The overload release of a 250 A breaker needs a conductor that warms on purpose, giving 4 to 5 W at rated current, near 105 °C. In each pole (y along it, z out from the mounting face) it takes current from a copper plate whose flat face lies at y = −52, z = 29.5 to 40, and passes it to a 14 mm wide braid that is welded on over y = −40 to −33, just above a floor at z = 3. A 12 mm wide bimetal must lie flat against it, with a steel magnet core on its other face, at y = −52; two 2 mm rivets at z = 15 and 19.5 go through all three. The core's legs stand 17 mm apart. Yearly need is 300,000.

Copper of this size would give only about a quarter of the heat, and thinning it would leave a weak strip to carry fault current. Brass C260 gives the resistance in a solid section: 14 x 2.5 mm, an estimated 74 µΩ, so 250² x 0.000074 = 4.6 W.

The path from plate to braid asks for an L. The upright leg runs from the floor to z = 40 and lies against the plate, the core and the bimetal; the foot reaches to y = −33 under the braid. At 14 mm wide it clears the core's legs by 1.5 mm a side.

A progressive die blanks and bends it, with an inside radius equal to the thickness so that the brass doesn't crack. The two 2.1 mm rivet holes are drilled after bending, which keeps them true to the bend. A 3.2 mm pilot hole sits near the top, where the plate carries the current alongside.

CAD program (OpenSCAD, mm):

```openscad
// Heater.

$fn = 96;

HEATER_Y = -52;
HEATER_T = 2.5;
HEATER_W = 14;
HEATER_Z = [3.3, 40];  // brass: 74 micro-ohm, 4.6 W at 250 A
FOOT_END = -33;
RIVET_ZS = [15, 19.5];
RIVET_HOLE = 2.1;

leg = HEATER_Y + HEATER_T / 2;

function polar(start, length, angle) = start + length * [cos(angle), sin(angle)];

function arc(centre, radius, from, to, steps = $fn / 4) =
    [for (i = [0:steps]) polar(centre, radius, from + (to - from) * i / steps)];

// The section of the bent strip, with an inside radius of its thickness.
module strip() {
    bend = [HEATER_Y + 2 * HEATER_T, HEATER_Z[0] + 2 * HEATER_T];
    polygon(concat(
        [[HEATER_Y, HEATER_Z[1]]],
        arc(bend, 2 * HEATER_T, 180, 270),
        [[FOOT_END, HEATER_Z[0]], [FOOT_END, HEATER_Z[0] + HEATER_T]],
        arc(bend, HEATER_T, 270, 180),
        [[HEATER_Y + HEATER_T, HEATER_Z[1]]]
    ));
}

module rivet_holes() {
    for (z = RIVET_ZS)
        translate([0, HEATER_Y, z])
            rotate([90, 0, 0])
                cylinder(d = RIVET_HOLE, h = 10, center = true);
}

module heater() {
    difference() {
        rotate([90, 0, 90])
            linear_extrude(HEATER_W, center = true)
                strip();
        rivet_holes();
        translate([0, leg, HEATER_Z[1] - 5])  // pilot hole
            rotate([90, 0, 0])
                cylinder(r = 1.6, h = 2 * HEATER_T, center = true);
    }
}

heater();
```
